- Gives grip under the hinged heels of a small walking robot. Left and right heels are mirror images, and one pattern should serve both.
- Datum: hinge line, 10 mm above the floor; x outward from the ankle, y back.
- The heel's flat underside is 1.5 mm above the floor. Its corners are (−26, −4.5), (69, −4.5), (56, 16), (22, 51), (−16, 51) and (−27, 17), the rear four rounded to 8 mm.
- That face has a pocket at x 20 to 46, y 4 to 20, where glue has nothing to hold.
- The heel's tail swings up 10 degrees while the rest of the foot stays flat.
- It lands with 78 N at y 44, on dry lab floors.
- Four a year.

Rubber 1.5 mm thick fills the gap between heel and floor and gives the grip. It is cut flat on the laser, which needs no die for four pieces a year. With no top or bottom side, the same piece turned over fits the other foot.

The outline stays about 1 mm inside the heel's edge, so no rubber lip sticks out to catch or peel.

The front edge is 1 mm behind the hinge line. In front of that line the heel dips when its tail rises: 4.5 × sin 10° − 10 × (1 − cos 10°) = 0.6 mm at the plate's edge. Rubber there would press into the floor and lift the foot.

A 26 × 16 mm window matches the heel's pocket, where the pad could not be glued. The strike lands well behind it.

The model, in CadQuery:

```python
"""Heel pad. The origin is on the floor under the ankle, 11 mm in front of the hinge line and 10 mm below it."""

import cadquery as cq

HEEL_Y = 11
WALL = 3
PAD = 1.5
PAD_INSET = 1
MIDFOOT_IN = -26
FOOT_CORNER = 8
HEEL = ((MIDFOOT_IN, HEEL_Y), (69 - WALL, HEEL_Y), (56, 27), (22, 62), (-16, 62), (-27, 28))
POCKET_CORNER = 2
HEEL_POCKET = (33, 23, 26, 16)


def pocket(window, depth):
    """A pocket with round corners, as a solid to cut away."""
    return (
        cq.Workplane("XY")
        .center(*window[:2])
        .rect(*window[2:])
        .extrude(depth)
        .edges("|Z")
        .fillet(POCKET_CORNER)
    )


rubber = (
    cq.Workplane("XY")
    .polyline(HEEL)
    .close()
    .offset2D(-PAD_INSET, "intersection")
    .extrude(PAD)
    .edges("|Z")
    .fillet(FOOT_CORNER - PAD_INSET)
    .cut(pocket(HEEL_POCKET, PAD))
)

result = rubber
```
